- Closes the sloping top of a motor's connector box, through which the earth lead is fitted.
- Datum: the upper end of the box's seat, on its middle line.
- Seat: 56.1 long, 42 wide, sloping at 40° from the box's level top down to its upright back.
- Opening to be closed: 47 long, 27 wide, in the middle of the seat.
- Threads: two M3, 8 deep, at 28.1 along the slope and 17 to each side.
- Gasket: 0.85 thick when squeezed.
- A 4 mm earth lead bends under the lid and stands 1.3 above the seat on the middle line.
- The lid may rise 35 above the box's top.
- It must be earthed to the box although it is painted.
- Coolant spray, IP65. Yearly need: 400.

Only two screws press the gasket, so the lid's rim must be stiff: it is 8 thick over the full 42 width. Serrated washers under the M3 heads cut through the paint and earth the lid.

A raised middle, 26 wide and 18 high, is hollow with 3.5 walls. The hollow clears the earth lead's bend and spares the casting a thick lump.

The ends are cut at the slope's own angles. The lid's top therefore lies level and its end upright, in line with the box, and it rises less than 1 mm above the box's top.

These slanted faces and the hollow would take several milling set-ups. Investment casting in A356 gives them directly; the seat is then milled and two Ø3.4 holes drilled. The screws stand 17 out, where their heads clear the raised middle by 1.2 mm.

CAD program (build123d, mm):

```python
"""Connector lid. x runs down the slope from the seat's upper end; z = 0 is the lid's underside, on the gasket, 0.85 above the seat."""

import math
from build123d import *

CLEAR = {2.5: 2.9, 3: 3.4, 4: 4.5, 5: 5.5, 6: 6.6, 8: 9, 10: 11}
BOX = (46, 42)
BOX_FILLET = 0.8
SLANT, SLANT_FROM = 40, -20
SLANT_LONG = (BOX[0] / 2 - SLANT_FROM) / math.cos(math.radians(SLANT))
CAP_EDGE, CAP_HIGH, CAP_DOME, CAP_WALL = 8, 18, 26, 3.5
CAP_SCREW = 3
CAP_SCREW_AT = 17


def tan(degrees):
    return math.tan(math.radians(degrees))


def on(z, points, down=False):
    """Places on a face at z; down for a face that looks toward -z."""
    return [Location((x, y, z), (180 * down, 0, 0)) for x, y in points]


CAP_SCREWS = [(SLANT_LONG / 2, side * CAP_SCREW_AT) for side in (1, -1)]


def cap_block(high, wide, inset=0, below=0):
    """A hipped block on the slant whose ends run on with the box's top and back."""
    front, back = inset / math.sin(math.radians(SLANT)) + 1, SLANT_LONG - inset / math.cos(math.radians(SLANT)) - 1
    profile = [(front, -below), (front, 1), (front + (high - 1) / tan(SLANT), high), (back - (high - 1) * tan(SLANT), high), (back, 1), (back, -below)]
    return Solid.extrude(Face(Wire.make_polygon([(x, -wide / 2, z) for x, z in profile])), (0, wide, 0))


def cap_casting(stock=0):
    with BuildPart(mode=Mode.PRIVATE) as cap:
        add(cap_block(CAP_EDGE, BOX[1], below=stock))
        chamfer(cap.edges().filter_by(lambda e: abs(e.center().Y) > BOX[1] / 2 - 0.1 and 2 < e.center().Z < CAP_EDGE - 1), 0.9)
        add(cap_block(CAP_HIGH, CAP_DOME))
        with BuildPart(mode=Mode.SUBTRACT) as hollow:
            add(cap_block(CAP_HIGH - CAP_WALL, CAP_DOME - 2 * CAP_WALL, CAP_WALL, stock + 1))
            fillet([edge for edge in hollow.edges() if edge.center().Z > -stock - 0.9], BOX_FILLET)
    return cap.part


with BuildPart() as cap:
    add(cap_casting())
    with Locations(on(CAP_EDGE, CAP_SCREWS)):
        Hole(CLEAR[CAP_SCREW] / 2)

result = cap.part
```
